Inside the brake of a prosthetic knee, this part leads a coil's magnetic flux, 0.6 mWb at full current, from one steel end plate to the other, and it must lose its magnetism readily for each swing. Measured along its axis from the middle, the plates' inner faces lie at ±8.45 mm; the plates are 5 mm thick with 10 mm bores, and a hub with the same bore follows each and must be centred too, up to a pin that begins at 16.5 mm. The coil's bobbin has a bore of 23.1 mm. Four M2.5 x 12 screws enter from each end on a 16.8 mm circle, with their heads seated 15.5 mm from the middle, and draw the stack together. The place is dry, the braking torque takes another path, and 50 are needed a year.

The flux decides the material and the diameter. Mild steel S235 carries it well and is easily demagnetised by a reverse pulse. I fill the bobbin's bore with 23 mm: 415 mm² less four tapped holes leaves 396 mm², so 0.6 mWb gives 1.5 T, short of saturation.

The body is 16.9 mm long, so that its end faces meet both plates without an air gap. At each end a 9.96 mm pilot runs out to 16 mm from the middle. It passes through the plate and 2.5 mm into the hub, which lines up the whole stack, and stops 0.5 mm short of the pin.

Four 2.05 mm holes go right through and are tapped M2.5 for 6 mm from both ends. The screws reach 4.95 mm in, about two diameters. The part is turned from bar in two chuckings, and the holes are drilled in a jig.

The model, in build123d:

```python
"""Core."""

import math
from build123d import *

PITCH = {2: 0.4, 2.5: 0.45, 3: 0.5, 4: 0.7, 5: 0.8, 6: 1, 8: 1.25}
LEAD_IN = 0.4


def polar(r, angle):
    return r * math.cos(math.radians(angle)), r * math.sin(math.radians(angle))


def circle_of(r, count, first=0):
    return [polar(r, first + k * 360 / count) for k in range(count)]


SLIP = 0.04  # taken off each shaft that is pushed into its bore by hand
STACK = 8.45  # half the room between the pole plates
CORE_D = 23
CORE_END = 16
PIVOT_D = 10
TIES = circle_of(8.4, 4, 45)  # places of the M2.5 screws that enter from each end
TIE_THREAD = 6


def peg(at, along, d, length):
    return Solid.make_cylinder(d / 2, length, Plane(at, z_dir=along))


def turned(profile):
    """A half section (r, z) revolved about z. A third number is the radius of the arc that leads to its point."""
    with BuildPart() as body:
        with BuildSketch(Plane.XZ):
            with BuildLine():
                for a, b in zip(profile, profile[1:] + profile[:1]):
                    RadiusArc(a[:2], b[:2], b[2]) if len(b) > 2 else Line(a[:2], b[:2])
            make_face()
        revolve(axis=Axis.Z)
    return body.part


def cut(*tools):
    """Takes these bodies out of the piece that is being built."""
    add(list(tools), mode=Mode.SUBTRACT)


def mirrored(half):
    """A profile that is the same at both ends, from its upper half."""
    return [(r, -z) for r, z in half[::-1]] + half


def core_profile():
    r = (PIVOT_D - SLIP) / 2
    return mirrored([(CORE_D / 2, STACK - 0.3), (CORE_D / 2 - 0.3, STACK), (r, STACK), (r, CORE_END - LEAD_IN), (r - LEAD_IN, CORE_END), (0, CORE_END)])


with BuildPart() as core:
    add(turned(core_profile()))
    with Locations(TIES):
        Hole((2.5 - PITCH[2.5]) / 2)
    cut(*[peg((x, y, end * STACK), (0, 0, -end), 2.5, TIE_THREAD) for x, y in TIES for end in (1, -1)])

result = core.part
```
